The open end of a hydraulic cylinder on a log grapple needs a closure that guides and seals its 25 mm chromed rod, which measures 24.96 mm when finished. Distances are from the barrel's end face. The barrel is 50 mm outside, threaded M44 × 1.5 for 15 mm, then relieved and tapered down to a 40 mm bore, which starts at 21.15 mm; an oil port opens from 30.5 mm. The piston's 34 mm collar must stop against this part at 30 mm, with up to 21.4 kN. Outside, the rod's eye comes within 16 mm. Bought seals are a 25 × 33 × 5.7 rod seal for a 6.3 mm groove, a 25 × 33 × 5 wiper and a 35 × 2.5 O-ring with a 1.4 mm back-up ring. Oil reaches 170 bar, or 280 bar if the return is blocked. Depots change the seals. Yearly quantity is 300.

Ductile iron lets the rod run directly in the bore, so no separate guide is needed. It is turned from continuous-cast bar, with spigot, thread and rod bore in one chucking to keep them concentric.

A 56 mm head seats on the barrel. It is 10 mm thick, which leaves 6 mm to the rod's eye, and two 5 mm holes take a pin spanner. Behind the thread a 39.9 mm spigot reaches to 30 mm and forms the stop. Its weakest ring, from 25 to 36 mm under the O-ring groove, sees 21,400 / 527 = 41 MPa.

The O-ring sits in the spigot, inboard of the thread, so the thread stays dry. Its groove is 4.55 mm wide and holds the back-up ring on the dry side, which keeps the O-ring out of the spigot's clearance. The rod seal lies between two lengths of guiding bore, and the wiper is pressed in at the outer face.

CAD program (OpenSCAD, mm):

```openscad
// Gland. z = 0 at the shoulder that seats on the barrel.

$fn = 96;

eps = 0.01;
EDGE = 0.5;  // broken edges and lead-ins
LEAD = 1;
RUN = 0.05;  // play of oiled running fits
BORE = 40;
ROD_D = 25;
GLAND_D = 56;
GLAND_HEAD_L = 10;
GLAND_DEPTH = 30;
GLAND_THREAD = 44;
GLAND_THREAD_L = 15;
RELIEF_W = 3.15;
GLAND_SPIGOT_D = BORE - 2 * RUN;  // 0.1 of play in the barrel's bore
GLAND_NECK_D = 41.5;
GLAND_RING_AT = 23.5;  // O-ring 35 x 2.5
GLAND_RING_D = 36;
GLAND_RING_W = 3.15;
BACK_UP_T = 1.4;  // the ring behind it, on the side away from the oil
SPANNER_HOLE_D = 5;
SPANNER_HOLE_R = 22;
SPANNER_HOLE_DEPTH = 5;
SEAL_SECTION = 4;
SEAL_W = 6.3;
WIPER_W = 5;
ROD_SEAL_AT = 15;  // from the head's outer face

// The turned section, radius along x and z along y, before its grooves.
module blank_section() {
    wiper_r = ROD_D / 2 + SEAL_SECTION;
    polygon([
        // head
        [wiper_r + EDGE, -GLAND_HEAD_L],
        [GLAND_D / 2 - LEAD, -GLAND_HEAD_L],
        [GLAND_D / 2, LEAD - GLAND_HEAD_L],
        [GLAND_D / 2, 0],
        // thread
        [GLAND_THREAD / 2, 0],
        [GLAND_THREAD / 2, GLAND_THREAD_L - LEAD],
        [GLAND_THREAD / 2 - LEAD, GLAND_THREAD_L],
        // spigot
        [GLAND_SPIGOT_D / 2, GLAND_THREAD_L],
        [GLAND_SPIGOT_D / 2, GLAND_DEPTH - LEAD],
        [GLAND_SPIGOT_D / 2 - LEAD, GLAND_DEPTH],
        // rod bore and wiper seat
        [ROD_D / 2 + EDGE, GLAND_DEPTH],
        [ROD_D / 2, GLAND_DEPTH - EDGE],
        [ROD_D / 2, WIPER_W - GLAND_HEAD_L],
        [wiper_r, WIPER_W - GLAND_HEAD_L],
        [wiper_r, EDGE - GLAND_HEAD_L]
    ]);
}

// The section of a square groove between two diameters.
module ring_groove(d0, d1, z0, width) {
    translate([min(d0, d1) / 2, z0])
        square([abs(d1 - d0) / 2, width]);
}

// A drill of that full depth up from z = 0, with its point beyond it.
module drill(d, depth, point = 140) {
    rotate_extrude()
        polygon([
            [0, -eps],
            [d / 2, -eps],
            [d / 2, depth],
            [0, depth + d / 2 / tan(point / 2)]
        ]);
}

module gland() {
    difference() {
        rotate_extrude()
            difference() {
                blank_section();
                ring_groove(GLAND_NECK_D, GLAND_D, 0, RELIEF_W);
                ring_groove(GLAND_RING_D, GLAND_D, GLAND_RING_AT - BACK_UP_T, GLAND_RING_W + BACK_UP_T);
                ring_groove(ROD_D - 1, ROD_D + 2 * SEAL_SECTION, ROD_SEAL_AT - GLAND_HEAD_L, SEAL_W);
            }
        for (y = [-SPANNER_HOLE_R, SPANNER_HOLE_R])
            translate([0, y, -GLAND_HEAD_L])
                drill(SPANNER_HOLE_D, SPANNER_HOLE_DEPTH, 118);
    }
}

gland();
```
